- Lid of a chip test socket; shut, it holds 129 N of contact force for days at 150 °C.
- Datum: board z = 0, chip centre on z, lid shut; mm.
- Hinge: 2 mm shaft at x 29.7, z 8. Base knuckles start at y ±12.15; a spring fills y ±6.4, its loop lifting the lid. The lid stops at 97° on a shelf behind the hinge.
- Base top at z 8, 52 wide.
- Pressure pad: 37 square, rocking 3° each way on a 3 mm shaft at x 0, z 14, knurled to 3.22 mm over the last 5 mm at its +y end. Its lugs rise to z 17.8 at y ±4.3 to ±15.
- Latch: 40.6 wide, on a 2 mm shaft at x −29, z 13, loaded with 67 N. It swings 11°; its 3 mm spring stands at x −23.2, from z 9.6.
- Air must reach the chip. Top no higher than z 21.
- 10,000 a year.

The lid is a beam, held at hinge and latch and pushed up in the middle. It is 10 mm deep, and pockets from above leave ribs and even walls, which mould without sinking and save weight. PPS-GF40 stands the heat under load.

The pad sits in a well 38 mm square. The well's ceiling slopes away from the middle, so it stops the pad at 3° either way. Two windows clear the pad's lugs and let air in.

The pad's shaft slips through a 3.1 mm bore in one wall, and only its tip is pressed into a 2.99 mm bore in the other. That avoids dragging a tight fit through both. The tip's 0.01 mm press slackens in the heat, so the knurl at the shaft's other end bites 0.06 mm into the 3.1 mm bore and keeps the shaft in.

At the front, two cheeks 41.2 mm apart carry the latch, and the sill between them stops its swing. At the rear, two knuckles 5.3 mm wide fit between the spring and the base's knuckles, and their heels meet the shelf at 97°. The underside lies at z = 8.3, so the lid can go 0.3 mm past latched before it lands on the base.

CAD program (FreeCAD, mm):

```python
"""Lid."""

import FreeCAD as App
import Part
from FreeCAD import Vector
from math import radians, tan

DRAFT, SHUT_OFF = 0.6, 3
LEAN = tan(radians(DRAFT))
HALF, END, CORNER = 26, 26.5, 3
REAR_X = 32.5
HINGE, PAD_AXIS, LATCH_AXIS = (29.7, 8), (0, 14), (-29, 13)
KNUCKLE_R = 2.7
SHAFT_D = 2
PAD_SHAFT_D = 3
RUN, SLIP, PRESS = 0.2, 0.1, 0.01  # moulded bores on stock ground rod
SHAFT_CHAMFER = 0.3
LID_Z, LID_TOP, LID_SLOPE_X, LID_SLOPE = 8.3, 18.3, 19, 20
LID_KNUCKLE_Y, LID_KNUCKLE_CORE = (6.6, 11.9), (26.2, 30.5, 8, 10.5)
CHEEK_Y, CHEEK_NOSE, CHEEK_R, RAMP_X, SILL_Z = 20.6, 4.4, 2.6, 15.5, 12.8
RAMPS_Y, RAMP_END, RAMP_Z = [(-19, -10), (-8, 8), (10, 19)], 24.3, 12.3
WELL_HALF, WELL_Z, CEILING_X, CEILING_Z = 19, 12.6, 11.7, 15.1
LID_WINDOW = (-10.3, 10.3, 4, 15.3)
RIB_HALF, TRAY_X, TRAY_Y, TRAY_Z, SLOT_Z = 2.6, 13.3, 17.2, 16.3, 10.3
SLOT_Y, SLOT_END, SLOT_CHAMFER = (21.7, 24.1), -25.3, 1.5
LOOP_BAY, LOOP_BAY_Z = (20.5, END + 0.5, -6.5, 6.5), 10.7
LID_LABEL, LID_GATES, LID_GATE_D = (-8.3, 8.3, -1.1, 1.1), [(-12, 0), (12, 0)], 3.2
LID_MARKS = [(9.5, 22.5), (22, 22.5), (23, 11)]
LABEL_DEPTH = 0.3
GATE_DEPTH = 0.6
MARK_D = 2.2
MARK_DEPTH = 0.05
PIP_D, PIP_H = 1.4, 0.55  # the lid is fed through its pips
LATCH_SPRING_X, LATCH_SPRING_Z, SPRING_PLAY = -23.2, (9.6, 16.6), 0.4
LATCH_SPRING = {"wire": 0.4, "outer": 3, "active_coils": 6, "free_length": 8.5}  # free length


def outline(points):
    return Part.makePolygon(points + points[:1])


def patch(x0, x1, y0, y1):
    return [(x0, y0), (x1, y0), (x1, y1), (x0, y1)]


def both_sides(shapes, normal=Vector(0, 1, 0)):
    return shapes + [s.mirror(Vector(0, 0, 0), normal) for s in shapes]


def four_ways(shapes):
    return both_sides(both_sides(shapes), Vector(1, 0, 0))


def boss(corners, z0, z1, taper=0):
    """Extrudes a counterclockwise outline from z0 to z1; the walls lean in by taper."""
    inset = abs(z1 - z0) * tan(radians(taper))
    start = [Vector(x, y, z0) for x, y in corners]
    end = []
    for i, point in enumerate(start):
        u = (point - start[i - 1]).normalize()
        v = (start[(i + 1) % len(start)] - point).normalize()
        k = inset / (1 + u.dot(v))
        end.append(Vector(point.x - k * (u.y + v.y), point.y + k * (u.x + v.x), z1))
    return Part.makeLoft([outline(start), outline(end)], True, True)


def bore(axis, d):
    return Part.makeCylinder(d / 2, 2 * HALF + 2, Vector(axis[0], -HALF - 1, axis[1]), Vector(0, 1, 0))


def lid_ramps():
    """Pockets in the lid's top that fall away from its middle at 45 degrees.

    Here `front` and `front_slot` lie toward the hinge, `rear` and `rear_slot` toward the latch.
    """
    front = [boss(patch(RAMP_X - 1, RAMP_END, y0, y1), LID_TOP, RAMP_Z, DRAFT) for y0, y1 in RAMPS_Y]
    rear = boss(patch(-REAR_X, 1 - RAMP_X, -CHEEK_Y, CHEEK_Y), LID_TOP, SILL_Z, DRAFT)
    middle = boss(patch(-RAMP_X, RAMP_X, -HALF, HALF), LID_TOP, LID_Z, -45)
    return [ramp.cut(middle) for ramp in front + [rear]]


def pad_well():
    """The pad's room in the lid; its sloped ceiling limits the rocking."""
    well = boss(patch(-WELL_HALF, WELL_HALF, -WELL_HALF, WELL_HALF), LID_Z, CEILING_Z, DRAFT)
    corners = [(CEILING_X, CEILING_Z), (WELL_HALF, WELL_Z), (WELL_HALF, CEILING_Z)]
    slope = Part.Face(outline([Vector(x, -HALF, z) for x, z in corners])).extrude(Vector(0, 2 * HALF, 0))
    return well.cut(both_sides([slope], Vector(1, 0, 0)))


heel_x = HINGE[0] + KNUCKLE_R
heel_z = LID_TOP - (heel_x - LID_SLOPE_X) * tan(radians(LID_SLOPE))

# plan with two knuckles, trimmed to the side view
plan = [
    (-REAR_X, -HALF),
    (END - CORNER, -HALF),
    (END, CORNER - HALF),
    (END, HALF - CORNER),
    (END - CORNER, HALF),
    (-REAR_X, HALF),
]
lid = boss(plan, LID_Z, LID_TOP, DRAFT)
knuckles = [boss(patch(END - 1, heel_x + 1, *LID_KNUCKLE_Y), LID_Z, z, DRAFT) for z in (0, LID_TOP)]
lid = lid.fuse(both_sides(knuckles)).removeSplitter()

side_y = -HALF - 1
nose = (LATCH_AXIS[0] - CHEEK_NOSE, LATCH_AXIS[1])
corners = [
    (heel_x, HINGE[1]),
    (heel_x, LID_Z),
    (heel_x - (heel_z - LID_Z) * LEAN, heel_z),
    (LID_SLOPE_X, LID_TOP),
    (-END, LID_TOP),
    nose,
    (-END, LID_Z),
    (HINGE[0] - KNUCKLE_R, LID_Z),
    (HINGE[0] - KNUCKLE_R, HINGE[1]),
]
points = [Vector(x, side_y, z) for x, z in corners]
knuckle = Part.Arc(points[-1], Vector(HINGE[0], side_y, HINGE[1] - KNUCKLE_R), points[0]).toShape()
side = Part.Face(Part.Wire(Part.makePolygon(points).Edges + [knuckle]))
side = side.extrude(Vector(0, 2 * (HALF + 1), 0))
nose_edges = [e for e in side.Edges if (e.CenterOfMass - Vector(nose[0], 0, nose[1])).Length < 0.001]
side = side.makeFillet(CHEEK_R, nose_edges)
lid = lid.common(side).removeSplitter()

# the latch's bay between two cheeks; its sill stops the latch both ways
lid = lid.cut(lid_ramps())
lid = lid.cut(boss(patch(-REAR_X, -END + (LID_TOP - LID_Z) * LEAN, -CHEEK_Y, CHEEK_Y), LID_TOP, LID_Z, DRAFT))
spring_r = (LATCH_SPRING["outer"] + SPRING_PLAY) / 2
spring_depth = SILL_Z - LATCH_SPRING_Z[0]
lid = lid.cut(
    Part.makeCone(spring_r - spring_depth * LEAN, spring_r, spring_depth, Vector(LATCH_SPRING_X, 0, LATCH_SPRING_Z[0]))
)

# underside: the pad's well and the bay of the hinge spring's loop
lid = lid.cut(pad_well())
lid = lid.cut(boss(patch(*LOOP_BAY), LID_Z, LOOP_BAY_Z, SHUT_OFF))
marks = [Part.makeCylinder(MARK_D / 2, MARK_DEPTH, Vector(x, y, LID_Z)) for x, y in LID_MARKS]
lid = lid.cut(four_ways(marks))

# windows and coring from above
windows = [boss(patch(*window), LID_TOP, LOOP_BAY_Z, DRAFT) for window in (LID_WINDOW, LID_KNUCKLE_CORE)]
lid = lid.cut(both_sides(windows))
front_slot = [
    (RIB_HALF, SLOT_Y[0]),
    (RAMP_END, SLOT_Y[0]),
    (RAMP_END, SLOT_Y[1] - SLOT_CHAMFER),
    (RAMP_END - SLOT_CHAMFER, SLOT_Y[1]),
    (RIB_HALF, SLOT_Y[1]),
]
rear_slot = patch(SLOT_END, -RIB_HALF, *SLOT_Y)
slots = [boss(slot, LID_TOP, SLOT_Z, DRAFT) for slot in (front_slot, rear_slot)]
lid = lid.cut(both_sides(slots))
tray = boss(patch(RIB_HALF, TRAY_X, TRAY_Y, SLOT_Y[0] + 1), LID_TOP, TRAY_Z, DRAFT)
lid = lid.cut(four_ways([tray]))
lid = lid.cut(boss(patch(*LID_LABEL), LID_TOP, LID_TOP - LABEL_DEPTH))

gates = [Vector(x, y, LID_TOP - GATE_DEPTH) for x, y in LID_GATES]
lid = lid.cut([Part.makeCylinder(LID_GATE_D / 2, GATE_DEPTH, gate) for gate in gates])
lid = lid.fuse([Part.makeCylinder(PIP_D / 2, PIP_H, gate) for gate in gates])

lid = lid.cut(bore(HINGE, SHAFT_D + RUN))
# the pad shaft slips through the near wall, and only its tip is pressed into the far one
lid = lid.cut(bore(PAD_AXIS, PAD_SHAFT_D - PRESS))
mouth = Vector(PAD_AXIS[0], HALF, PAD_AXIS[1])
sink_r = PAD_SHAFT_D / 2 + SHAFT_CHAMFER
lid = lid.cut(Part.makeCylinder((PAD_SHAFT_D + SLIP) / 2, HALF, mouth, Vector(0, -1, 0)))
lid = lid.cut(Part.makeCone(sink_r, 0, sink_r, mouth, Vector(0, -1, 0)))
lid = lid.cut(bore(LATCH_AXIS, SHAFT_D + SLIP))

result = lid.removeSplitter()
Part.show(result)
```
